- Does two jobs on a drone's top plate: it is the nut for an arm's pivot screw, and it holds the removable cover.
- Datum: the plate's upper face.
- An M4 screw with a nylon locking patch on its thread comes up through a 4.2 mm hole, chamfered 0.3 mm, and stands 4.5 mm above the plate. The plate is 1 mm aluminium.
- The cover has a rubber grommet, 2.5 mm bore and 4 mm long, lying from about 9.5 to 13.5 mm above the plate.
- The cover is pulled off and pressed on by hand at every folding.
- With the cover off, a knock may push the top sideways with 50 N.
- Tightened with an ordinary spanner or socket.
- 4,000 needed each year, for dry outdoor use.

A 50 N knock on a slim neck calls for steel. I turn the post from 42CrMo4 and mill its hexagon. Bare, this steel would rust outdoors, so the post is zinc plated and passivated black.

The cover snaps over a 3.5 mm ball onto a 2.5 mm neck. The neck is 3.8 mm long, slightly shorter than the grommet, so the rubber is squeezed and does not rattle. At the neck's root the knock gives 50 × 5.05 = 250 N·mm on a modulus of 1.53 mm³, or 165 MPa. The steel yields at 390 MPa or more.

Below the neck a cone widens to a 7 mm hexagon. Its whole face, about 24 mm² around the chamfered hole, bears on the thin plate.

The M4 thread is 6.2 mm deep in a 7.3 mm hole. The screw enters only 4.5 mm, so the post seats on the plate before the screw can bottom. The full height is 16.5 mm.

The part in CadQuery (millimetres):

```python
"""Canopy post. Nut of the rear pivot, bearing with its whole hexagon; the canopy's grommet snaps over its ball."""

import math
import cadquery as cq

POST_D, POST_AF, POST_HEX_H = 7.8, 7, 3.5
POST_CONE_D, POST_CONE_H, POST_NECK_D, POST_NECK_Z = (6.8, 5), 9, 2.5, 9.7
POST_BALL_D, POST_H = 3.5, 16.5  # the neck under the ball is a little shorter than the grommet, and squeezes it
POST_THREAD_L, POST_HOLE_L = 6.2, 7.3  # tapped well past the pivot screw's tip, so that the post seats on the plate
M4 = 4
M4_CORE = 3.3
EDGE = 0.3  # chamfer on turned edges

neck, ball, centre = POST_NECK_D / 2, POST_BALL_D / 2, POST_H - POST_BALL_D / 2
under = centre - math.sqrt(ball ** 2 - neck ** 2)
post = (
    cq.Workplane("XZ")
    .polyline([(0, POST_HOLE_L + 0.3 * M4_CORE), (M4_CORE / 2, POST_HOLE_L), (M4_CORE / 2, POST_THREAD_L), (M4 / 2, POST_THREAD_L),
               (M4 / 2, 0), (POST_D / 2, 0), (POST_D / 2, POST_HEX_H - EDGE), (POST_CONE_D[0] / 2, POST_HEX_H),
               (POST_CONE_D[1] / 2, POST_CONE_H), (neck, POST_NECK_Z), (neck, under)])
    .threePointArc((ball, centre), (0, POST_H))
    .close()
    .revolve(360, (0, 0, 0), (0, 1, 0))
)
hexagon = cq.Workplane("XY").polygon(6, POST_AF / math.cos(math.pi / 6)).extrude(POST_H, both=True)

result = post.intersect(hexagon)
```
